Control levers on our foam-winged glider can't be screwed into foam alone. This part sits on the opposite face and takes their screws.

Datum: centre of the lever's foot, where it meets the foam; z points into the foam. The foot is 13 mm square and 1.5 mm thick, with four 2.4 mm holes on a 7.5 mm square. The screws are 2.2 mm tapping screws, 9.5 mm long, driven from the lever's side.

The foam between the two flat seats is 5.8 mm thick. It should be squeezed by 0.4 mm so that nothing works loose, but never more, however hard the screws are turned. Each seat is 14 mm square, and the foam's holes can be up to 4.5 mm.

The rod pulls the lever with 10.7 N, 17.3 mm above its foot. That is 25 N on one pair of screws. Screw tips mustn't stick out into the pilot's fingers.

Each aircraft has six: 72,000 a year.

The squeeze needs a hard stop. Four posts, 5.4 mm long, pass through the foam and meet the lever's foot. The foam goes from 5.8 to 5.4 mm, and after that the screws only tighten plastic on plastic.

The posts are 4.4 mm across at the plate, which leaves a wall of 1.2 to 1.4 mm round the pilot, and they slip into 4.5 mm holes. The plate behind them is 13 mm square and 3.6 mm thick. Post and plate together are 9 mm, and a 9.5 mm screw reaches 8 mm past the lever's foot. So it bites over all but its pointed tip, which ends 1 mm inside the plate at the nominal length. But these screws may be up to 0.8 mm longer, and from a 2.6 mm plate a sharp tip would then stand 0.8 mm out, where fingers can find it. In the 3.6 mm plate even the longest screw ends 0.2 mm inside. Each screw holds about 12 N, little for that length.

I choose nylon (PA6), which takes tapping screws without cracking. It is injection moulded, parted at the plate's face, with 1° of draft on the posts. The pilots run right through and open slightly toward the lever, so the mould's pins draw out easily.

CAD program (CadQuery, mm):

```python
"""Backplate. z = 0 is its outer face, 9 mm from the brief's datum, and z points toward the lever (the horn), opposite to the brief's z."""

import cadquery as cq

Z = cq.Vector(0, 0, 1)
DRAFT = 1
SCREW_PILOT = 1.7
HORN_BASE = 13
HORN_SCREWS = 7.5
HORN_FOAM, BACKPLATE = 5.4, 3.6  # the plate hides the tip of even the longest screw
BACKPLATE_BOSS = 4.4  # four of them reach through the foam to the horn


def cored(start, way, d, length):
    """A moulded hole that is d across at start, and opens along way with half a degree of draft."""
    return cq.Solid.makeCone(d / 2, (d + 0.019 * length) / 2, length, cq.Vector(*start), way)


HORN_GRID = [(u * HORN_SCREWS / 2, v * HORN_SCREWS / 2) for u in (-1, 1) for v in (-1, 1)]


def backplate_pilots():
    return [cored((u, v, 0), Z, SCREW_PILOT - 0.1, BACKPLATE + HORN_FOAM) for u, v in HORN_GRID]


plate = (
    cq.Workplane("XY")
    .rect(HORN_BASE, HORN_BASE)
    .extrude(BACKPLATE)
    .edges("|Z")
    .fillet(1.5)
)
bosses = (
    cq.Workplane("XY", origin=(0, 0, BACKPLATE))
    .pushPoints(HORN_GRID)
    .circle(BACKPLATE_BOSS / 2)
    .extrude(HORN_FOAM, taper=DRAFT)
)
plate = plate.union(bosses)
for pilot in backplate_pilots():
    plate = plate.cut(cq.Workplane(obj=pilot))

result = plate
```
